This beam joins the spraying drone's front and rear frame members on the right. Positions are (u, v) in mm: u runs rearward along a line falling 20.5°, v square to it, upward.

- The members' flat flanks stand 128 mm from the centreline; the beam lies outside them. Their M8 threads: front (39, 3), (29, 20), (20, −13), (7, 10); rear (467, −20), (457, −3), (489, −12), (476, 11).
- Battery guide: M6 bolts across at (77, 0) and (145, 0).
- Tank latch: an M16 plunger from outside at (332, −4). Its nose is 36 mm long, takes a 5 mm nut at the inner end, and must stay 3 mm clear of the tank, 119 mm from the centreline.
- Load-cell seat on top: M4 bolts down through at u = 200 and 243.
- Line holders below: 3.5 mm tapping screws at u = 223 and 363.

Full thrust bends it with up to 170 N m in the upright plane. Outdoors, in spray; 20,000 a year.

The latch fixes the width. With the inner face at 128 mm, a 30 mm beam puts the plunger's nose at 122 mm, 3 mm off the tank, and leaves 6 mm for the 5 mm nut. I take 30 × 60 × 2 mm box section in 6061-T6, sawn and drilled, then painted. With its rounded corners the section modulus is about 5,170 mm³, so 170 N m gives 33 MPa; at the seat-bolt holes it is about 39 MPa before concentration.

Both ends are sawn parallel to the outermost bolt pairs, 11 mm beyond them.

Bolts pulled tight across a hollow section would buckle its 2 mm walls. So every through-bolt gets a larger hole in the wall where a spacer sleeve enters, 14.2 mm for M8, and only a bolt hole in the far wall. The sleeve then clamps that far wall against its neighbour. The latch holes lie close to the neutral axis and cost about 2% of the stiffness.

The part in build123d (millimetres):

```python
"""Right side beam. The solid's Y is u and its Z is v.
Its X points to the drone's left from the beam's mid-width, which lies 143 mm right of the centreline."""

import math
from functools import cache
from build123d import *

CLEAR = {3: 3.4, 4: 4.5, 5: 5.5, 6: 6.6, 8: 8.4, 16: 16.5}
FRAME_TILT = 10
CROSS_AT = {"front": (0, -335, 495), "rear": (0, 231, 354)}
BEAM_W, BEAM_H, BEAM_WALL, BEAM_R = 30, 60, 2, 2.5
CRUSH_D = {4: 8, 6: 11, 8: 14, 16: 20}  # each sleeve passes one wall and clamps the other to its seat
CRUSH_PLAY = {4: 0.2, 6: 0.2, 8: 0.2, 16: 0.3}  # in the wall that it passes
BEAM_END = -53
BEAM_END_Z = {"front": 8, "rear": -6}
BEAM_BOLTS = [(-88, -9), (-88, 11), (-64, -13), (-64, 13)]
SADDLE_YS = (-86, 45)
GUIDE_BOLTS = (-212, -148)
CELL_Y = -66
TANK_LATCH_AT = (25, 392)  # abreast of the full tank's centre of mass
TANK_LATCH_THREAD = 16
CUT = Mode.SUBTRACT


def sin(angle):
    return math.sin(math.radians(angle))


def cos(angle):
    return math.cos(math.radians(angle))


def tan(angle):
    return math.tan(math.radians(angle))


def point(frame, *xyz):
    return (frame * Pos(*xyz)).position


def toward(at, direction):
    return Plane(Vector(at), z_dir=Vector(direction)).location


def outline(corners, r=0, inset=0):
    """A closed wire through corners (x, y) or (x, y, radius), moved inward by inset."""
    spots = [Vector(c[0], c[1]) for c in corners]
    sense = math.copysign(1, sum(a.cross(b).Z for a, b in zip(spots, spots[1:] + spots[:1])))
    turns = []
    for k, here in enumerate(spots):
        come, go = (here - spots[k - 1]).normalized(), (spots[(k + 1) % len(spots)] - here).normalized()
        bend = math.atan2(come.cross(go).Z, come.dot(go))
        here += Vector(0, 0, sense).cross(come + go).normalized() * (inset / math.cos(bend / 2))
        radius = corners[k][2] if len(corners[k]) > 2 else r
        radius = radius and max(radius - inset * math.copysign(1, bend * sense), 0.2)
        reach = radius * math.tan(abs(bend) / 2)
        turns.append([here - come * reach, here + (go - come).normalized() * (radius / math.cos(bend / 2) - radius), here + go * reach] if radius else [here])
    edges = []
    for turn, following in zip(turns, turns[1:] + turns[:1]):
        edges += [Edge.make_three_point_arc(*turn)] if len(turn) > 1 else []
        edges.append(Edge.make_line(turn[-1], following[0]))
    return Wire(edges)


def spun(profile):
    """The profile (radius, z) revolved about Z."""
    return Solid.revolve(Plane.XZ * Face(outline(profile)), 360, Axis.Z)


def drilled(at, along, d, depth, ream=False):
    return {"at": list(at), "along": list(along), "depth": depth, **({"d": round(d - 0.2, 1), "ream": d} if ream else {"d": d})}


def drill(holes):
    """Drilled, reamed and tapped holes, each with the drill's point."""
    tools = []
    for h in holes:
        r, depth = h["d"] / 2, h["depth"]
        wide, deep = h.get("tap", h.get("ream", 0)) / 2, h.get("tap_depth", depth - 0.5)
        mouth = [(wide, -1), (wide, deep), (r, deep)] if wide else [(r, -1)]
        tools.append(toward(h["at"], h["along"]) * spun([(0, -1), *mouth, (r, depth), (0, depth + r / tan(59))]))
    add(tools, mode=CUT)


ENDS = ("front", "rear")
CROSS = {end: Pos(*CROSS_AT[end]) * Rot(FRAME_TILT, 0, 0) * Rot(0, 0, 180 * (end == "front")) for end in ENDS}
BEAM_FROM, BEAM_TO = (point(CROSS[end], 0, BEAM_END, BEAM_END_Z[end]) for end in ENDS)
BEAM_LENGTH = (BEAM_TO - BEAM_FROM).length
BEAM_SLOPE = math.degrees(math.asin((BEAM_FROM.Z - BEAM_TO.Z) / BEAM_LENGTH))
BEAM_MITRE = BEAM_SLOPE + FRAME_TILT
BEAM = Pos(BEAM_FROM) * Rot(-BEAM_SLOPE, 0, 0)


def beam_z(y, above=0):
    """The height at y of a line that runs so far above the beams' axis."""
    return BEAM_FROM.Z - (y - BEAM_FROM.Y) * tan(BEAM_SLOPE) + above / cos(BEAM_SLOPE)


FRAME_BOLTS = [point(CROSS[end], 0, y, z) for end in ENDS for y, z in BEAM_BOLTS]
BAY_BOLTS = [Vector(0, y, beam_z(y)) for y in GUIDE_BOLTS]
CELL_SEAT = Pos(0, CELL_Y, beam_z(CELL_Y, BEAM_H / 2)) * Rot(-BEAM_SLOPE, 0, 0)
SEAT_BOLTS = [(0, -22), (0, 21)]
UNDER_BEAM = [Pos(0, y, beam_z(y, -BEAM_H / 2)) * Rot(-BEAM_SLOPE, 0, 0) for y in SADDLE_YS]
THROUGH_BEAM = {8: FRAME_BOLTS, 6: BAY_BOLTS, TANK_LATCH_THREAD: [Vector(0, *TANK_LATCH_AT)]}


def beam_holes(side):
    """Each sleeve comes in through the outer wall or the floor; the wall beyond it has only the bolt's hole."""
    ways = [(m, point(BEAM.inverse(), side * BEAM_W / 2, at.Y, at.Z), (-side, 0, 0), BEAM_W) for m, bolts in THROUGH_BEAM.items() for at in bolts]
    ways += [(4, point(BEAM.inverse() * CELL_SEAT, *spot, -BEAM_H), (0, 0, 1), BEAM_H) for spot in SEAT_BOLTS]
    return ([drilled(at, along, d, depth) for m, at, along, through in ways for d, depth in ((CLEAR[m], through + 1), (CRUSH_D[m] + CRUSH_PLAY[m], BEAM_WALL + 1))]
            + [drilled((BEAM.inverse() * at).position, (0, 0, 1), 2.8, BEAM_WALL + 1) for at in UNDER_BEAM])


@cache
def side_beam(side):
    with BuildPart() as beam:
        with BuildSketch(Plane.XZ.offset(BEAM_H)):
            RectangleRounded(BEAM_W, BEAM_H, BEAM_R)
            RectangleRounded(BEAM_W - 2 * BEAM_WALL, BEAM_H - 2 * BEAM_WALL, BEAM_R - BEAM_WALL, mode=CUT)
        extrude(amount=-BEAM_LENGTH - 2 * BEAM_H)
        mitre = (0, cos(BEAM_MITRE), sin(BEAM_MITRE))
        split(bisect_by=Plane((0, 0, 0), z_dir=mitre))
        split(bisect_by=Plane((0, BEAM_LENGTH, 0), z_dir=mitre), keep=Keep.BOTTOM)
        drill(beam_holes(side))
    return beam.part


result = side_beam(-1)
```
